Underneath the mower's nose is an open box with the lamp, its lens and the wiring of the charging contacts. Give it a lid that a service hand can remove.

Datum: the box's underside (z = 0, up is plus), its front face (y = 0, toward the tail is plus) and the centreline.
- Opening: 94 mm wide back to y = 25, then 54 mm wide back to 66. The box is 98 mm wide outside.
- Bosses at z = 0: (0, 40.5) and (±22, 20), with pilots for 2.9 mm screws.
- Lens (y = -0.5 to 4.6) and lamp board (10.4 to 12) hang in grooves that are open below. Your part must keep them up.
- The bumper's sill lies at z = -2.7, ahead of about y = -1.4 on the centreline. The gap above it should be covered.
- Leads and their clamp need the opening free behind y = 50.

Stones and wet grass hit it from below. 20,000 a year.

A flat plate does most of this: 2.4 mm of ASA, moulded, held up by the three screws. Lying against the box's underside, it closes the grooves of lens and lamp board, so neither needs a screw of its own.

Its outline follows the opening. It is 98 mm wide at the front, steps in to 57 mm at y = 27 and tapers to a tongue round the rear screw. It ends at 45.5, which leaves the leads and their clamp free.

In front it reaches 2.5 mm past the box's face and over the edge of the bumper's sill. The underside is 0.3 mm above the sill, so grass finds little gap.

Three ribs, 2 mm wide and 2 mm high, run from front to rear underneath and stiffen the plate against stones. They start at y = 1, behind the sill, and keep clear of the screw heads.

The model, in build123d:

```python
"""Port cover. The box's underside lies at z = 62 here and its front face at y = -393; the brief counts from both."""

import math
from build123d import *

THIN = 2.4
DRAFT = 1.0
FINE = 0.6
SMALL_CLEAR = 3.3
NOSE_X = 49.0
NOSE_Z = 62.0
NOSE_FRONT = -393.0
PORT_SCREWS = [(0, -352.5), (22, -373), (-22, -373)]


def whole(half):
    """A symmetric outline from its +x half."""
    return [*half, *((-p[0], *p[1:]) for p in reversed(half) if p[0])]


def oblong(width, length, radius=0.0, at=(0, 0)):
    return [(at[0] + i * width / 2, at[1] + j * length / 2, radius) for i, j in ((1, -1), (1, 1), (-1, 1), (-1, -1))]


def between(x0, x1, y0, y1, radius=0.0):
    return oblong(abs(x1 - x0), abs(y1 - y0), radius, ((x0 + x1) / 2, (y0 + y1) / 2))


def corners_of(corners):
    """Each corner with its radius, the ways to its neighbours, and +1 if it points outward."""
    points = [Vector(c[0], c[1]) for c in corners]
    area = sum(a.cross(b).Z for a, b in zip(points, points[1:] + points[:1]))
    for k, point in enumerate(points):
        back, on = (points[k - 1] - point).normalized(), (points[(k + 1) % len(points)] - point).normalized()
        yield point, (*corners[k], 0)[2], back, on, math.copysign(1, on.cross(back).Z * area)


def outline(corners):
    """The sketch of an outline with rounded corners."""
    bends = []
    for point, radius, back, on, _ in corners_of(corners):
        half = math.radians(back.get_angle(on)) / 2
        reach = radius / math.tan(half)
        bends.append((point + back * reach, point + (back + on).normalized() * (radius / math.sin(half) - radius), point + on * reach))
    edges = []
    for (start, middle, end), following in zip(bends, bends[1:] + bends[:1]):
        if (end - start).length > 1e-6:
            edges.append(Edge.make_three_point_arc(start, middle, end))
        if (following[0] - end).length > 1e-6:
            edges.append(Edge.make_line(end, following[0]))
    face = Face(Wire(edges))
    return face if face.normal_at().Z > 0 else -face


def laid(solid, along):
    """Turns what was drawn along z: along "X" a sketch is (y, z), along "Y" it is (x, z)."""
    return {"Z": solid, "X": solid.moved(Plane.YZ.location), "Y": solid.moved(Plane.XZ.location)}[along]


def prism(sketch, start, end, draft=DRAFT, edge=0.0, along="Z"):
    """An extrusion that has the sketch's size at start and narrows toward end, where its edge may be rounded."""
    start, end = (-start, -end) if along == "Y" else (start, end)
    face = (sketch if isinstance(sketch, Face) else outline(sketch)).moved(Pos(Z=start))
    solid = Solid.extrude(face, (0, 0, end - start))
    if draft:
        sides = [f for f in solid.faces() if abs(f.normal_at().Z) < 0.5]
        solid = solid.draft(sides, Plane((0, 0, start), z_dir=(0, 0, end - start)), draft)
    if edge:
        solid = solid.fillet(edge, solid.faces().sort_by(Axis.Z)[-1 if end > start else 0].edges())
    return laid(solid, along)


def peg(at, diameter, start, end, draft=FINE, along="Z"):
    """A round extrusion that has its diameter at start and narrows toward end."""
    start, end = (-start, -end) if along == "Y" else (start, end)
    base, height = Plane((at[0], at[1], start), x_dir=(1, 0, 0), z_dir=(0, 0, end - start)), abs(end - start)
    tip = diameter / 2 - height * math.tan(math.radians(draft))
    return laid(Solid.make_cone(diameter / 2, tip, height, base) if draft else Solid.make_cylinder(diameter / 2, height, base), along)


def pad(*args, **kwargs):
    add(prism(*args, **kwargs))


def cut(solids):
    add(solids, mode=Mode.SUBTRACT)


def holes(*rows, draft=0.0, along="Z"):
    """Cuts holes, a row (places, diameter at the mouth, mouth, floor) for each kind."""
    cut([peg(at, diameter, mouth, floor, draft, along) for places, diameter, mouth, floor in rows for at in places])


under = NOSE_Z - THIN
with BuildPart() as cover:
    pad(whole([(NOSE_X, NOSE_FRONT - 2.5, 3), (NOSE_X, -366, 1), (28.5, -366), (28.5, -352, 1), (7, -352, 2), (4, -347.5, 3)]), NOSE_Z, under, 0)
    add([prism(between(x - 1, x + 1, NOSE_FRONT + 1, -358, 0.9), under + 1, under - 2, 0) for x in (-18, 0, 18)])
    holes((PORT_SCREWS, SMALL_CLEAR, NOSE_Z, under - 3))

result = cover.part
```
